Please design the plug that closes the blind end of a 12 mm air cylinder. Each unit has three such cylinders, so we need 3,000 a year.

Take the inner face of the retaining circlip as zero. From there the bore is 13 mm H8 for 9.58 mm, then narrows to 12 mm over a 0.5 mm cone at 45°. Just inside the circlip is the end of its groove, followed by a lead-in cone; the smooth bore begins 1.0 mm from zero. The circlip is 13 x 1 mm and takes the outward load.

In one cylinder the piston comes within 0.7 mm of the cone's small end, so nothing may stand into the bore. The air is dry, 0.7 MPa at most. The plug must seal without moving, and service staff must be able to get it out from outside.

At 0.7 MPa the plug pushes on its circlip with 0.7 x 133 mm² = 93 N, which is little for aluminium. It is a round part, so it is turned from 6061-T6 bar.

It is 12.92 mm across and 10 mm long. A 0.5 mm chamfer on the inner end seats on the bore's cone and leaves 0.12 mm of end play, so that the circlip goes in. General tolerances of ±0.2 mm could use that up. Before it is made, the drawings must therefore hold two lengths to ±0.05 mm: the plug's 9.5 mm from its outer face to the start of the chamfer, and the bore's 9.58 mm from the circlip to the start of the cone. At worst that leaves 0.12 - 0.05 - 0.05 = 0.02 mm. The inner face is flat and stays clear of the piston.

A 10.5 x 1.5 O-ring sits in a groove 2 mm wide with a 10.5 mm floor. That leaves 1.25 mm for a 1.5 mm cord, a squeeze of 17%. The groove is centred 6 mm from the outer face, well inside the smooth bore.

Once the circlip is out, nothing else can grip the plug. A blind M3 thread, 5 mm deep in the outer face, takes a screw to pull it by.

CAD program (OpenSCAD, mm):

```openscad
// Head cap.

$fn = 96;

PITCH = 0.5;  // ISO 261, M3
POINT = 0.3;  // a drill's point, in diameters
GLAND_W = 2.0;
GLAND_H = 1.25;
MOUTH = 13;  // the plug's seat in the bore, which ends in a cone
SHOULDER = 0.5;
COVER_PLAY = 0.08;  // between the plug and its seat, on the diameter
COVER_D = MOUTH - COVER_PLAY;
HEAD_CAP_L = 10;
CAP_SEAL = 6;
PULL_D = 3;
PULL_TAP = 5;  // an M3 hole to draw a cap out by
eps = 0.01;


// A tapped hole up from z = 0, with the deeper pilot and its drill point.
module tapped_hole(d, depth) {
    pilot_d = d - PITCH;
    pilot_depth = depth + 1.6 * PITCH;
    rotate_extrude()
        polygon([
            [0, -eps],
            [d / 2, -eps],
            [d / 2, depth],
            [pilot_d / 2, depth],
            [pilot_d / 2, pilot_depth],
            [0, pilot_depth + POINT * pilot_d]
        ]);
}


// A groove turned down to d.
module neck(d, start, end) {
    translate([0, 0, start])
        difference() {
            cylinder(d = 2 * MOUTH, h = end - start);
            translate([0, 0, -eps])
                cylinder(d = d, h = end - start + 2 * eps);
        }
}


// The plug, chamfered at its top rim.
module plug() {
    rotate_extrude()
        polygon([
            [0, 0],
            [COVER_D / 2, 0],
            [COVER_D / 2, HEAD_CAP_L - SHOULDER],
            [COVER_D / 2 - SHOULDER, HEAD_CAP_L],
            [0, HEAD_CAP_L]
        ]);
}


module cap() {
    difference() {
        plug();
        neck(MOUTH - 2 * GLAND_H, CAP_SEAL - GLAND_W / 2, CAP_SEAL + GLAND_W / 2);
        tapped_hole(PULL_D, PULL_TAP);
    }
}

cap();
```
